Cameras of up to 4.5 kg are screwed to a quick-release plate, which slides into a dovetail groove and is shifted to balance the camera on its tilt axis. Annual quantity: 5,000.

Datum: middle of the groove's length and its floor, plate at mid-travel, x toward the lens.

- Groove: 40 mm long; 40.3 mm wide at the floor, narrowing to 34 mm at its mouth, 6.5 mm up.
- Travel: 8 mm each way. Cameras' 1/4-20 threads lie anywhere from x = -40 to +20; the screw's countersunk head is 14.2 mm across and must not stand out below.
- A clamping screw, M3, enters from one side at x = 16, height 3.5, its tip 17 mm from the centreline.
- A sprung 4 mm catch pin enters from the other side at x = 0, same height, its tip 16 mm from the centreline.
- With the clamp slack, the plate must still not slide out, even with the camera pointing straight down.

A constant dovetail section calls for an extruded profile. I saw 90 mm from 6063-T6: 40 mm wide below, 32 mm above, 8 mm high.

Four 6.6 mm holes, countersunk from below, stand 16 mm apart from x = -35 to 13. The travel is also 16 mm, so hole and slide together cover every thread position from -43 to 21 without a gap.

The clamping screw's tip runs in a groove 3.2 mm wide in one flank, with end centres at 8 and 24. Its ends stop the plate after 8 mm each way even when the screw no longer clamps. The other flank has a groove 4.3 mm wide for the catch pin, half a millimetre longer at each end, so the pin does not take the everyday stops. An M3 thread at x = 31 takes a stop screw, whose head meets the front of the groove's block.

The part in build123d (millimetres):

```python
"""Camera plate."""

from collections import namedtuple
from build123d import *

KEEPER_SLOT = 3.2
DOVE_W = 40
DOVE_NECK = 32
DOVE_H = 8
CATCH_D = 4
CATCH_TIP = 16
CAMERA_SET = 10
CAMERA_RANGE = (-8, 8)
CAMERA_Y = 25
BASE_L = 40
UP = (0, 0, 1)
PITCH = {2: 0.4, 3: 0.5, 4: 0.7, 6: 1}
Bore = namedtuple("Bore", "at along d depth kind sink", defaults=("drill", 0))  # kind: drill, ream or tap


def frame(origin, z, x=None):
    return Location(Plane(origin, x_dir=x, z_dir=z))


def spun(profile, at=Location()):
    """The solid that an outline of (radius, z) sweeps about z."""
    return Solid.revolve(Face(Wire.make_polygon([(r, 0, z) for r, z in profile])), 360, Axis.Z).moved(at)


def outline(points, radius=0):
    points = list(points)
    anticlockwise = sum(a[0] * b[1] - a[1] * b[0] for a, b in zip(points, points[1:] + points[:1])) > 0
    face = Face(Wire.make_polygon([(x, y, 0) for x, y in (points if anticlockwise else points[::-1])]))
    return face.fillet_2d(radius, face.vertices()) if radius else face


def oblong(x0, x1, y0, y1, radius=0):
    return outline([(x0, y0), (x1, y0), (x1, y1), (x0, y1)], radius)


def cut(*solids):
    if solids:
        add(list(solids), mode=Mode.SUBTRACT)


def drill_size(hole):
    """Diameter and full depth of the drill that opens a hole."""
    if hole.kind == "tap":
        return hole.d - PITCH[hole.d], hole.depth + 2 * PITCH[hole.d]
    return (round(hole.d - 0.25, 1), hole.depth + 0.5) if hole.kind == "ream" else (hole.d, hole.depth)


def drilling(hole):
    """The room that a hole takes, down to the drill's point."""
    d, depth = drill_size(hole)
    rim = max(hole.sink, hole.d) / 2
    mouth = [(rim, -0.5), (rim, 0), (hole.d / 2, rim - hole.d / 2)] if hole.sink else [(rim, -0.5)]
    step = [(hole.d / 2, hole.depth), (d / 2, hole.depth)] if d < hole.d else []
    return spun([(0, -0.5), *mouth, *step, (d / 2, depth), (0, depth + 0.3 * d)], frame(hole.at, hole.along))


def drill(holes):
    cut(*map(drilling, holes))


def slot(start, end, width, depth, at):
    """Milled along the x of `at`, down from its origin; start and end are the centres of its round ends."""
    with BuildSketch() as plan:
        with Locations(((start + end) / 2, 0)):
            SlotCenterToCenter(end - start, width)
    return Solid.extrude(plan.face(), (0, 0, -depth)).moved(at)


def dovetail(play=0.0):
    """Its wide face lies on y = 0."""
    return outline([(-DOVE_W / 2 - play, 0), (DOVE_W / 2 + play, 0), (DOVE_W / 2 + play, 0.8), (DOVE_NECK / 2 + play, DOVE_H), (-DOVE_NECK / 2 - play, DOVE_H), (-DOVE_W / 2 - play, 0.8)])


def dovetail_section():
    """The plate's profile, with a channel 7 wide and 2.5 deep along its top. That stays empty here; the shoe that carries the whole gimbal is sawn from the same profile, and has its leads there."""
    return dovetail() - oblong(-3.5, 3.5, DOVE_H - 2.5, DOVE_H + 1)


LEVER_UP, LEVER_TIP = 3.5, 17  # a lever screw's tip stands in the dovetail's flank, so that a slack screw lets nothing drop out
BASE_LEVER_X = 16  # so far ahead that the lever clears the camera all round, wherever that is slid
CAMERA_PLATE_L, TRIPOD_HEAD, TRIPOD_Y = 90, 14.2, CAMERA_SET + CAMERA_Y
PLATE_STOP_X = BASE_L / 2 - CAMERA_RANGE[0] + 3  # the head of a screw under the plate's nose meets the base
CAMERA_PLATE_HOLES = [*(Bore((16 * k - TRIPOD_Y, 0, 0), UP, 6.6, DOVE_H + 1, "drill", TRIPOD_HEAD + 1) for k in range(4)),  # for the 1/4-20 tripod screw
                      Bore((PLATE_STOP_X, 0, 0), UP, 3, DOVE_H - 1.5, "tap")]
CAMERA_PLATE_SLOTS = [(*(BASE_LEVER_X + end for end in CAMERA_RANGE), KEEPER_SLOT, DOVE_W / 2 - LEVER_TIP),
                      (CAMERA_RANGE[0] - 0.5, CAMERA_RANGE[1] + 0.5, CATCH_D + 0.3, DOVE_W / 2 - CATCH_TIP + 0.3)]
length = CAMERA_PLATE_L
holes = CAMERA_PLATE_HOLES
slots = CAMERA_PLATE_SLOTS

with BuildPart() as bar:
    extrude(Plane.YZ * dovetail_section(), amount=length / 2, both=True)
    drill(holes)
    cut(*(slot(*sizes, frame((0, side * DOVE_W / 2, LEVER_UP), (0, side, 0), (1, 0, 0))) for sizes, side in zip(slots, (1, -1))))

result = bar.part
```
